This cover closes the underside of a 249 g folding drone and carries both rear arm hinges. 30,000 a year. Datum: middle plane x = 0, y aft, ground z = 0; mm.

- Body rim: z 31.6 ahead of y -5.2, z 21.3 behind. Front end open at y -39.6; the camera's gimbal hangs into it, down to z 10.8 and back to y -29.8.
- Body bosses, 3.6 across, end at z 13.2: (±13, -20) and (±12.5, 59.7).
- Hinges at (±27.2, 55.8), knuckle underside z 11: journal for the knuckle's skirt, 7.6 inside, 9.4 outside, lower end at z 9.4; three detent teeth, one pointing forward, 0.8 high, 40° wide on top, 80° at the root, radii 1.7 to 3.05; 2.5 pin, its 4.5 head bearing at z 8.8 under 21 N, 28 N while the arm swings.
- Below each hinge, a pressed-in rubber foot, plug 7.8 across and 3 long; 10 N on landing.
- Video module, 2 W: board's underside z 8.6, cooling fins below it down to z 5.4, screws (15.8, 16.5) and (-8.2, 45.5); card leaves left at y 30, z 10.3.
- Downward camera at (0, 2), 6 across, seat z 5.4.
- Nothing below z 3.

The hinges decide this part: they must sit true to the body, while the rest is a light lid. I mould it in ABS with 1.0 mm walls and paint it.

Its rear screw seats are round recesses with 0.1 mm play, so they line the hinges up. The front ones lie almost 80 mm away and are slots with 0.6 mm more play along y, because the two mouldings may shrink differently. Round screw holes, 2.0 mm for a 1.7 mm screw, would leave only 0.3 mm of the seats' 0.7 mm, so these two holes and the counterbores for their screw heads are slots too, 0.4 mm longer along y. If the cover shrinks more than the body, its side walls come up to 0.3 mm nearer to the body's step at y -5.2, so they end 0.4 mm ahead of it.

A cup under each hinge ends in a 7.5 mm journal with the three teeth moulded on. The screw head bears on 2.2 mm of plastic: 28 N, while the arm swings, on 10.7 mm² is 2.6 MPa. Below it, a 7.4 mm well grips the foot and leaves the screw reachable.

Eighteen slots, 11 x 1.4 mm, let air reach the video module. The card slot has a taller notch for a fingernail and needs a slide in the mould. Toward the open front, the floor rises from z 3 to 8.6.

CAD program (build123d, mm):

```python
"""Belly cover."""

import math
from functools import cache
from build123d import *

CUT, CLIP = Mode.SUBTRACT, Mode.INTERSECT
SIDES = (1, -1)
WALL = 1.2
SKIN = 1.0
BLEND = 0.5
DRAFT, SHUT_OFF = 1.0, 3.0                  # openings across which a mould's halves shut on each other have leaning edges
SCREW_L = 5
PILOT = 1.35
CLEAR = 2.0
HEAD = 3.6
BOSS = 3.6
PLAY = 0.15
LEAD_IN = 0.3
SPIGOT, SPIGOT_PLAY = 0.8, 0.1              # how deep the body's bosses enter their seats, and their play
SPIGOT_SLOT = 0.6                           # further play along a seat that lies far from the locating ones
SCREW_SLOT = 0.4                            # how much longer the screw's hole and counterbore are there: the seat's play of 0.7, less the 0.3 of a round hole
SEAM, TAIL = 42.7, 66.0
DECK, STEP, KEEL = 31.6, -5.2, 21.3         # underside of the front deck, the step, underside of the battery tunnel
STEP_GAP = 0.4                              # from the side walls to the body's step, which comes up to 0.3 nearer if the belly shrinks more
BELLY_HALF, BELLY_FLOOR, HOOD, HOOD_FLOOR, RAMP_END = 20.4, 3.0, -39.6, 8.6, -19.0
BELLY_END, BELLY_RAKE = 62.5, 5.4           # its rear wall, at the floor
FOOT_STUB = 7.4
VENTS, VENT_PITCH, VENT_WIDE = 9, 3.0, 1.4
FLOW_Y = 2.0
BELLY_SCREWS, BELLY_SEAT = [(13, -20), (12.5, 59.7)], 12.0
BOARD = 1.0
VIDEO_X, VIDEO_Y, VIDEO_Z, VIDEO_SCREW = 3.8, 31.0, 8.6, (12, 14.5)
CARD_Y, CARD_SLOT, NAIL_NOTCH = -1.0, (12, 1.8), (8, 4.6)                     # for a microSD card, 15 x 11 x 1, and the nail that pushes it
KNUCKLE_R = 7.0
HINGE_PLAY = 0.1
PIN_D = 2.5
PIN_LOW = -2.2
PIN_HEAD = (4.5, 0.8)
SKIRT_BORE = 7.6
SKIRT_LOW = -1.6
SKIRT_ROOM = 0.2
CAM_LIFT = 0.8
CAM_RAMP = 20
CAM_TEETH = 3
CAM_TRACK = (1.7, 3.05)
SEAT_GAP = 0.3
REAR = dict(hinge=(27.2, 55.8, 11.0), turn=180, swing=110, motor=(3.8, 92.3), outer=((7.05, 0), (5.2, 86)), inner=((-4.4, 0), (-5.4, 90)),
            top=((12, 10), (46, 10), (81, 7.3)), bottom=((12, 0), (81, 0)), step=((14, 12.5), (4.5, 12.5), (-3.4, 12.5)),
            stop=45, pad=67, screw=26, bar=16, blades=(199.6, 205.4), folds=([-1, 196], [-245, 1]))


def lean(height, angle=DRAFT):
    return abs(height) * math.tan(math.radians(angle))


def polar(r, angle):
    return r * math.cos(math.radians(angle)), r * math.sin(math.radians(angle))


def both(points):
    """Each point and its mirror image across the middle plane."""
    return [(side * p[0], *p[1:]) for p in points for side in SIDES]


def whole(half):
    """A symmetric line from its half, which starts on or beside the middle plane."""
    return [(-x, v) for x, v in half[::-1] if x] + list(half)


FROM_FRONT = Plane.XZ       # sketch (x, z), normal -y
FROM_SIDE = Plane.YZ        # sketch (y, z), normal +x


def prism(points, start, end, plane=Plane.XY, mode=Mode.ADD):
    """A polygon extruded between two offsets of its plane."""
    with BuildSketch(plane.offset(start)) as outline:
        Polygon(*points, align=None)
    extrude(outline.sketch, amount=end - start, dir=plane.z_dir, mode=mode)


def post(x, y, root, tip, d, plane=Plane.XY, mode=Mode.ADD, draft=0.6):
    """A drafted boss or recess, d across at its tip."""
    with Locations(Plane(plane.from_local_coords((x, y, root)), z_dir=plane.z_dir * (tip - root))):
        Cone(d / 2 + lean(tip - root, draft), d / 2, abs(tip - root), align=(Align.CENTER, Align.CENTER, Align.MIN), mode=mode)


def rod(x, y, start, end, d, plane=Plane.XY, mode=Mode.ADD):
    with Locations(plane.location * Pos(x, y, (start + end) / 2)):
        Cylinder(d / 2, abs(end - start), mode=mode)


def hole(x, y, start, end, d, plane=Plane.XY):
    rod(x, y, start, end, d, plane, CUT)


def pilot(x, y, mouth, end, mode=CUT):
    """The drafted hole of a thread-forming screw."""
    post(x, y, mouth, end, PILOT - lean(end - mouth, 0.6), mode=mode)


def rib(x0, x1, y0, y1, root, tip, plane=Plane.XY, mode=Mode.ADD, draft=0.6, r=0):
    """A drafted rib, pad or pocket, with its sizes at the tip and corners of radius r."""
    ends = []
    for level, grow in ((root, lean(tip - root, draft)), (tip, 0)):
        with BuildSketch(plane.offset(level)) as end:
            with Locations(((x0 + x1) / 2, (y0 + y1) / 2)):
                size = abs(x1 - x0) + 2 * grow, abs(y1 - y0) + 2 * grow
                RectangleRounded(*size, r + grow) if r else Rectangle(*size)
        ends.append(end.sketch)
    loft(ends, ruled=True, mode=mode)


def sector(r0, r1, start, end, z=0):
    """A face between two radii and two angles."""
    with BuildSketch(Plane.XY.offset(z)) as face:
        with BuildLine():
            ThreePointArc(polar(r1, start), polar(r1, (start + end) / 2), polar(r1, end))
            Line(polar(r1, end), polar(r0, end))
            ThreePointArc(polar(r0, end), polar(r0, (start + end) / 2), polar(r0, start))
            Line(polar(r0, start), polar(r1, start))
        make_face()
    return face.sketch


def turned(points, plane=Plane.XZ, axis=Axis.Z, mode=Mode.ADD):
    """A profile revolved about an axis."""
    with BuildSketch(plane) as profile:
        Polygon(*points, align=None)
    revolve(profile.sketch, axis, mode=mode)


def corners(solid, first, second):
    """The edges at which a face of the first kind meets one of the second."""
    others = [edge for face in solid.faces() if second(face) and not first(face) for edge in face.edges()]
    return [edge for face in solid.faces() if first(face) for edge in face.edges() if edge in others]


def other_hand(part):
    with BuildPart() as mirrored:
        add(mirror(part, Plane.YZ, mode=Mode.PRIVATE))
    return mirrored.part


@cache
def belly_body(inset, blend=0.0):
    """The belly as a solid: a trough that rises to the gimbal's hood, with a cup under each rear hinge."""
    sections = []
    for y, floor, r in ((HOOD, HOOD_FLOOR + inset / 10, 7.5), (RAMP_END, BELLY_FLOOR, 6), (TAIL + 2, BELLY_FLOOR, 6)):
        top, low = DECK + 2 + inset, floor + inset
        half = [(BELLY_HALF - inset + (z - KEEL) * lean(1), z) for z in (low, top)]
        with BuildSketch(FROM_FRONT.offset(-y)) as section:
            Polygon(*whole(half), align=None)
            fillet(section.vertices().group_by(Axis.Y)[0], r - inset)
        sections.append(section.sketch)
    x, y, z = REAR["hinge"]
    with BuildPart() as solid:
        loft(sections, ruled=True)
        end = BELLY_END - inset
        prism([(end, 0), (end + lean(SEAM, BELLY_RAKE), SEAM), (90, SEAM), (90, 0)], -30, 30, FROM_SIDE, CUT)
        if blend:
            fillet(corners(solid, lambda face: face.normal_at().Y > 0.9, lambda face: face.normal_at().Z < 0), blend)
        with BuildPart() as cups:
            with BuildSketch(Plane.XY.offset(z - SEAT_GAP + inset)):
                with Locations((0, y)):
                    SlotCenterToCenter(2 * x, 2 * (KNUCKLE_R - inset + lean(inset, 6)))
            extrude(amount=-(z - SEAT_GAP - BELLY_FLOOR), taper=6)
            if blend:
                fillet(cups.faces().sort_by(Axis.Z)[0].edges(), blend)
    return solid.part


@cache
def above_belly():
    """All that lies over the belly's rim, with the notches of the rear hinges."""
    x, y, z = REAR["hinge"]
    with BuildPart() as solid:
        prism([(-110, DECK), (STEP - STEP_GAP - BLEND, DECK), (STEP - STEP_GAP + lean(BLEND, SHUT_OFF), DECK - BLEND), (STEP - STEP_GAP + lean(DECK - KEEL, SHUT_OFF), KEEL),
               (110, KEEL), (110, 90), (-110, 90)], -70, 70, FROM_SIDE)
        for side in SIDES:
            rib(side * 17.5, side * 60, y - KNUCKLE_R - 1.5, 80, KEEL + 1, z - SEAT_GAP, draft=SHUT_OFF)
    return solid.part


def hood_cut(mode=Mode.ADD):
    """All that lies in front of the belly's open end."""
    prism([(HOOD + lean(DECK + 1, SHUT_OFF), 0), (HOOD, DECK + 1), (HOOD - 5, DECK + 1), (HOOD - 5, 0)], -30, 30, FROM_SIDE, mode)


def arm_place(arm, hand):
    x, y, z = arm["hinge"]
    return Pos(x * hand * (-1 if arm["turn"] else 1), y, z) * Rot(0, 0, arm["turn"])


def cam_teeth(root):
    """Three teeth with a ramp on each side."""
    half = 90 / CAM_TEETH
    for k in range(CAM_TEETH):
        mid = 90 + k * 360 / CAM_TEETH
        loft([sector(*CAM_TRACK, mid - half - way * CAM_RAMP / 2, mid + half + way * CAM_RAMP / 2, z) for way, z in ((1, root), (-1, root + CAM_LIFT))], ruled=True)


@cache
def hinge_spigot():
    """The journal on which a knuckle's skirt runs, with the detent's fixed teeth on its end"""
    r, low = (SKIRT_BORE - HINGE_PLAY) / 2, SKIRT_LOW - SKIRT_ROOM - 0.5
    with BuildPart() as spigot:
        turned([(0, low), (r, low), (r, -LEAD_IN), (r - LEAD_IN, 0), (0, 0)])
        cam_teeth(0)
    return spigot.part


def at_hinges(arm, part, mode=Mode.ADD):
    for hand in SIDES:
        add(arm_place(arm, hand) * (part if hand > 0 else other_hand(part)), mode=mode)


def screw_cup(x, y, face, seat, mode=CUT):
    """The counterbore and hole of a screw that is driven upward; its head bears at seat."""
    post(x, y, face - 1, seat, HEAD, mode=mode)
    rod(x, y, seat, seat + 3, CLEAR, mode=mode)


def screw_slot(x, y, face, seat):
    """Such a counterbore and hole, drawn out along y: the screw can move with its boss."""
    for low, high, d, draft in ((face - 1, seat, HEAD, 0.6), (seat, seat + 3, CLEAR, 0)):
        sections = []
        for level, grow in ((low, lean(high - low, draft)), (high, 0)):
            with BuildSketch(Plane.XY.offset(level)) as section:
                with Locations((x, y)):
                    SlotCenterToCenter(SCREW_SLOT, d + 2 * grow, rotation=90)
            sections.append(section.sketch)
        loft(sections, ruled=True, mode=CUT)


def spigot_seat(x, y, level, way, d, mode=CUT):
    """The chamfered recess in which the end of a boss, d across, is located; its mouth faces up (1) or down (-1)."""
    r, mouth = (d + SPIGOT_PLAY) / 2, level + way * SPIGOT
    turned([(x, level), (x + r, level), (x + r, mouth - way * LEAD_IN), (x + r + LEAD_IN, mouth), (x, mouth)], FROM_FRONT.offset(-y), Axis((x, y, 0), (0, 0, 1)), mode)


def spigot_slot(x, y, level, d):
    """Such a recess, open upward and drawn out along y: it holds its boss sideways only."""
    sections = []
    for rise, grow in ((0, 0), (SPIGOT - LEAD_IN, 0), (SPIGOT, LEAD_IN)):
        with BuildSketch(Plane.XY.offset(level + rise)) as section:
            with Locations((x, y)):
                SlotCenterToCenter(SPIGOT_SLOT, d + SPIGOT_PLAY + 2 * grow, rotation=90)
        sections.append(section.sketch)
    loft(sections, ruled=True, mode=CUT)


VIDEO_SCREWS = [(VIDEO_X + side * VIDEO_SCREW[0], VIDEO_Y - side * VIDEO_SCREW[1]) for side in SIDES]


def card_slot(end, mode=Mode.ADD):
    """The way of the memory card through the belly's left wall, widened for the nail that works its push-push socket"""
    y, z = VIDEO_Y + CARD_Y, VIDEO_Z + BOARD + 0.7
    for (wide, high), r in ((CARD_SLOT, 0.6), (NAIL_NOTCH, 2)):
        rib(y - wide / 2, y + wide / 2, z - high / 2, z + high / 2, end, BELLY_HALF - 2.4, FROM_SIDE, mode, r=r)


FOOT_WELL = REAR["hinge"][2] + SKIRT_LOW - SKIRT_ROOM - WALL - 0.4


@cache
def make_belly_cover():
    x, y, z = REAR["hinge"]
    floor = BELLY_FLOOR + SKIN / 2
    with BuildPart() as fittings:
        for sx, sy in both(BELLY_SCREWS):
            post(sx, sy, floor, BELLY_SEAT + WALL + SPIGOT, HEAD + 2.2)
        for vx, vy in VIDEO_SCREWS:
            post(vx, vy, floor, VIDEO_Z, BOSS)
        post(0, FLOW_Y, floor, BELLY_FLOOR + 2.4, 8.4)
        add(belly_body(SKIN / 2), mode=CLIP)
        for side in SIDES:
            post(side * x, y, floor, z + SKIRT_LOW - SKIRT_ROOM, FOOT_STUB + 2.3)
        at_hinges(REAR, hinge_spigot())
    with BuildPart() as belly:
        add(belly_body(0))
        add(belly_body(SKIN, BLEND), mode=CUT)
        add(above_belly(), mode=CUT)
        hood_cut(CUT)
        add(fittings.part)
        for sx, sy in both(BELLY_SCREWS):
            if sy > STEP:       # the rear seats line the hinges up; the front ones let the two mouldings shrink differently
                screw_cup(sx, sy, BELLY_FLOOR, BELLY_SEAT)
                spigot_seat(sx, sy, BELLY_SEAT + WALL, 1, BOSS)
            else:
                screw_slot(sx, sy, BELLY_FLOOR, BELLY_SEAT)
                spigot_slot(sx, sy, BELLY_SEAT + WALL, BOSS)
        for side in SIDES:
            post(side * x, y, BELLY_FLOOR - 1, FOOT_WELL, FOOT_STUB, mode=CUT)
            hole(side * x, y, BELLY_FLOOR, z + PIN_LOW, PIN_HEAD[0] + 0.4)
            hole(side * x, y, BELLY_FLOOR, z + CAM_LIFT, PIN_D + PLAY / 2)
        for vx, vy in VIDEO_SCREWS:
            pilot(vx, vy, VIDEO_Z, VIDEO_Z + BOARD - SCREW_L - 0.5)
        card_slot(BELLY_HALF + 1, CUT)
        hole(0, FLOW_Y, 0, 8, 6.1)
        with BuildSketch(Plane.XY.offset(BELLY_FLOOR - 1)):
            with Locations((0, VIDEO_Y)), GridLocations(VENT_PITCH, 12.5, VENTS, 2):
                SlotOverall(11, VENT_WIDE, rotation=90)
        extrude(amount=WALL + 1.5, mode=CUT)
    return belly.part


result = make_belly_cover()
```
